A transformer core ends in three flat legs, and this part bridges them so that the flux of the centre leg, 0.41 mWb at its peak and 60 Hz, can return through the outer two. Measured from the centre leg's axis in the plane of the ends, the centre leg reaches ±9.53 mm and the outer legs run from 19.05 to 28.58 mm on each side; all are stacks of 0.5 mm sheets, 16 mm high, and the windows punched between them are 28.58 mm long. The part is fused to both outer legs at ±28.58 mm, a flat mounting plate is welded over the end at -28.58 mm and can pull on it with 220 N, a screw that needs a driver stands 15.9 mm behind the plane, and the yearly need is 200,000.

The flux splits in two as it enters the bar, so each half carries 0.207 mWb. A width of 9.53 mm with 15.5 mm of steel gives 148 mm² and 1.4 T.

That width is also the gap between the legs. Two facing windows, each 28.58 mm long, yield a slug 57.15 mm long, exactly the span of the legs. The bar is therefore stamped from electrical steel that would otherwise be scrap, and stacked in 31 sheets to the legs' 16 mm.

The long face stays flat, because any gap at the butt joint raises the idle current. Half of each weld hollow is cut into the bar's corners: 1.4 mm deep at the free end, and 0.4 mm deep at the end under the plate, so that the plate lies flat. The screw's axis stays 6.3 mm clear of the bar's back.

The part in FreeCAD (millimetres):

```python
"""I stack. The origin is on the centre leg's axis, halfway along the windows.

The plane of the legs' ends is at x = -14.29, and the bar lies behind it, toward -x.
"""

import FreeCAD as App
import Part
from FreeCAD import Vector

TONGUE = 19.05                        # EI-75 (EI 57) scrapless lamination
LEG = TONGUE / 2                      # the width of outer legs, yokes and windows
CORE_L, CORE_H, WINDOW_L = 5 * LEG, 6 * LEG, 3 * LEG
STACK = 16
SHEETS = 31
FACE = STACK / 2
BREAK_T, BREAK_BACK = 0.15, 0.05      # the broken part of each punched edge is a step
SEAM_R, SEAM_DEPTH = 3, 1.4
TOP_SEAM_R, TOP_SEAM_DEPTH = 1.2, 0.4                         # narrow, so that the plate lies flat


def stack_of(outline):
    """Laminations of one outline; their edges give the stack its fine ribs."""
    pitch = STACK / SHEETS
    stack = outline(STACK, BREAK_BACK)
    sheet = outline(pitch - BREAK_T)
    sheets = [sheet.translated(Vector(0, 0, i * pitch)) for i in range(SHEETS)]
    return stack.multiFuse(sheets).removeSplitter()


def seam_hollows(height, back):
    hollows = []
    for side, radius, depth in (1, SEAM_R, SEAM_DEPTH), (-1, TOP_SEAM_R, TOP_SEAM_DEPTH):
        centre = Vector(-WINDOW_L / 2, side * (CORE_H / 2 + radius - depth), -FACE)
        hollows.append(Part.makeCylinder(radius + back, height, centre))
    return hollows


def outline(height, back=0):
    """The I outline, set back all round and raised from the bottom of the stack."""
    body = Part.makeBox(LEG - 2 * back, CORE_H - 2 * back, height,
                        Vector(-CORE_L / 2 + back, -CORE_H / 2 + back, -FACE))
    for hollow in seam_hollows(height, back):
        body = body.cut(hollow)
    return body


result = stack_of(outline)
Part.show(result)
```
